Thirty-two pale tiles form an armour ring on the dark face of a brick-style show wheel. They sit on a flat ABS carrier, 6.4 mm thick, that ends at 193 mm from the wheel's centre between its lugs, while a second row of tiles inside reaches out to 172 mm. For each tile, one every 11.25°, the carrier has two 5 mm through holes, 16 mm apart along the ring, centred at 184 mm radius. The tile should look like a smooth piece of the toy-brick system, whose pitch is 8 mm and whose plates are 3.2 mm thick. It carries nothing but its own weight on a turning wheel. A year's need is 32.

Between 172 and 193 mm there is room for two grid pitches, so the tile is 15.8 mm deep. Along the ring, neighbours close in at the inner edge: at 176 mm radius each tile has 34.7 mm. Four pitches fit, five would collide. With 0.2 mm taken off for play the tile is 31.8 × 15.8 mm, and its outer corners stay just inside the carrier's edge.

ABS, one plate thick, is printed face down. The visible side takes the smoothness of the bed, and the pegs grow upward without supports.

Two 4.8 mm pegs, 3 mm long with a small lead-in, drop into the carrier's holes. Two are needed because one would let the tile turn out of line, which shows at once in a ring of 32. Solvent then holds it. A 0.3 mm chamfer round the face gives the crisp edge of a moulded brick.

The model, in FreeCAD:

```python
"""Rim tile."""

import FreeCAD as App
import Part
from FreeCAD import Vector

STUD = 8
STUD_D = 4.8
PLATE = 3.2
PLAY = 0.2
PEG_H = 3
LEAD = 0.4  # lead-in chamfer
TILE_L = 4 * STUD - PLAY
TILE_PEGS = 2 * STUD


def add_pegs(body, places, z=0, length=PEG_H, d=STUD_D):
    """Locating pegs under a piece, with a lead-in."""
    pegs = []
    for x, y in places:
        pegs.append(Part.makeCylinder(d / 2, length - LEAD, Vector(x, y, z - length + LEAD)))
        pegs.append(Part.makeCone(d / 2 - LEAD, d / 2, LEAD, Vector(x, y, z - length)))
    return body.multiFuse(pegs).removeSplitter()


studs = 2
width = studs * STUD - PLAY

part = Part.makeBox(TILE_L, width, PLATE, Vector(-TILE_L / 2, -width / 2, 0))
top_edges = [e for e in part.Edges if e.CenterOfMass.z > PLATE - 0.01]
part = part.makeChamfer(0.3, top_edges)
part = add_pegs(part, [(-TILE_PEGS / 2, 0), (TILE_PEGS / 2, 0)])

result = part
Part.show(result)
```
